This piece joins a prosthetic socket to the knee head below it; we need 1,500 a year at a modest price. Datum: centre of the spherical seat, x forward, z up.

Above, a standard receiver sits on a seat of radius 21 mm. Its four M8 set screws bear at z = 24 on a square pyramid, 17 mm across at z = 29, whose faces flare 14°. It tilts 7° each way.

Below, the aluminium head is flat at z = 5, with a 16 mm bore 2.8 mm deep on the axis. It has M5 threads at x = -17.5, y = ±20. M5 screws come up through it at x = 4.5, y = ±11.5, and reach 5 mm past its face. Its front corners are bevelled from (7.5, ±24.9) to (19, ±5).

A damper eye of 7 mm radius, 12 mm wide, stands at x = -27, z = 6. It turns between two lugs of the head, at y = ±6.1 to ±14.5, which begin at x = -19.5 and rise to z = 13.5. Toe load brings 185 N m, which lifts the rear. Sweat and rain reach it.

Domed seat and flaring pyramid are slow to mill from bar, so the piece is investment cast in stainless 420 and tempered. Titanium would be lighter, but costs more.

The plate is 4 mm thick, and a 15.9 mm pilot centres it in the head. Toe load levers it about a line just behind its front edge, some 34.5 mm from the rear screws: 185,000 / 34.5 / 2 = 2.7 kN on each. Those screws need to be far back, where the damper's eye and its lugs are in the way. So the plate's rear edge stops at x = -19.1, 0.4 mm short of the lugs and 0.9 mm short of the eye, and two ears outside the lugs reach to -22.3.

The front screws have no room beside the dome. They enter blind threads from below, 6.3 mm deep, which end inside the dome and leave the seat whole. The pyramid narrows to 11.5 mm at its foot, where a 1.5 mm radius eases the stress.

The part in CadQuery (millimetres):

```python
"""Knee pyramid."""

import math
import cadquery as cq

SEAT_R = 21
SEAT_BASE = 9  # where the dome rises from its plate
PYRAMID_W, PYRAMID_FOOT, PYRAMID_TOP, PYRAMID_CORNER, FLARE = 17, 18, 29, 3.6, 14
ROOT_R = 1.5  # at the foot of the pyramid
KNEE_SEAT = 11
PYRAMID_X = 9  # ahead of the knee axis, from which KNEE_SEAT, HEAD_TOP, NOSE and the x of BROW are measured; the damper's eye lies behind the dome and under the rear set screw
HEAD_W = 24.9
HEAD_TOP = 16
NOSE = 28
BROW = [(16.5, HEAD_W), (NOSE, 5)]
PLATE_L = 19
PLATE_W = 24.8
PLATE_CORNER = 5
PLATE_SCREW = (-17.5, 20)
EAR_ROOT = 1
DOME_SCREW = (4.5, 11.5)
DOME_TAP = (4.2, 7.5, 5, 6.3)
PILOT_D, PILOT_H = 16, 2.5
POINT = math.tan(math.radians(31))  # of a 118 degree drill


def drilled(at, d, depth, tap, tap_depth, lead=0.5):
    """A drilled hole with its point, going up from at; tap is its thread; it starts lead outside the face."""
    profile = [(0, -lead), (tap / 2, -lead), (tap / 2, tap_depth), (d / 2, tap_depth), (d / 2, depth), (0, depth + d / 2 * POINT)]
    return cq.Workplane("XZ").polyline(profile).close().revolve(360, (0, 0, 0), (0, 1, 0)).translate(at)


def on_sphere(r):
    return r, math.sqrt(SEAT_R**2 - r**2)


def above_centre(z):
    return math.sqrt(SEAT_R**2 - z**2), z


def pyramid_section(z):
    """The pyramid's rounded square at height z."""
    inset = (PYRAMID_TOP - z) * math.tan(math.radians(FLARE))
    width = PYRAMID_W - 2 * inset
    return cq.Sketch().rect(width, width).vertices().fillet(PYRAMID_CORNER - inset).moved(cq.Location(cq.Vector(0, 0, z)))


def with_dome(plate):
    """A plate, as a half section from the axis round to its top face, with the spherical seat and the pyramid on it."""
    dome = (
        cq.Workplane("XZ")
        .polyline([above_centre(PYRAMID_FOOT), (0, PYRAMID_FOOT), *plate, above_centre(SEAT_BASE)])
        .threePointArc(on_sphere(15), above_centre(PYRAMID_FOOT))
        .close()
        .revolve(360, (0, 0, 0), (0, 1, 0))
    )
    flared = cq.Workplane("XY").placeSketch(pyramid_section(PYRAMID_FOOT), pyramid_section(PYRAMID_TOP)).loft()
    half = PYRAMID_W / 2
    foot = cq.selectors.BoxSelector((-half, -half, PYRAMID_FOOT - 1), (half, half, PYRAMID_FOOT + 1), boundingbox=True)
    return dome.union(flared).edges(foot).fillet(ROOT_R)


def screw_pair(screw, z):
    """Two of the screws between knee pyramid and head."""
    return [(screw[0], side * screw[1], z) for side in (-1, 1)]


PLATE_Z = HEAD_TOP - KNEE_SEAT
KNEE_PLATE = [(0, PLATE_Z - PILOT_H), (PILOT_D / 2 - 0.56, PLATE_Z - PILOT_H), (PILOT_D / 2 - 0.06, PLATE_Z - PILOT_H + 0.5), (PILOT_D / 2 - 0.06, PLATE_Z), (32, PLATE_Z), (32, SEAT_BASE)]


def plate_outline(height):
    """The plan of the plate, extruded to height."""
    half = [(PLATE_L + 0.1, BROW[1][1]), (BROW[0][0] - PYRAMID_X + 0.3, PLATE_W), (-PLATE_L - 0.1, PLATE_W)]
    ear_w = 2 * (PLATE_W - PLATE_SCREW[1])
    ears = (
        cq.Workplane("XY")
        .pushPoints([(PLATE_SCREW[0] / 2, side * PLATE_SCREW[1]) for side in (1, -1)])
        .slot2D(-PLATE_SCREW[0] + ear_w, ear_w)
        .extrude(height)
    )
    return (
        cq.Workplane("XY")
        .polyline([*half, *[(x, -y) for x, y in half[::-1]]])
        .close()
        .extrude(height)
        .edges("|Z")
        .fillet(PLATE_CORNER)
        .union(ears)
        .edges("|Z")
        .edges("<X")
        .fillet(EAR_ROOT)
    )


pyramid = with_dome(KNEE_PLATE).intersect(plate_outline(PYRAMID_TOP + 1))
pyramid = pyramid.cut(cq.Workplane("XY").pushPoints(screw_pair(PLATE_SCREW, 0)).circle(2.75).extrude(SEAT_BASE + 1))
for at in screw_pair(DOME_SCREW, PLATE_Z):
    pyramid = pyramid.cut(drilled(at, *DOME_TAP))

result = pyramid
```
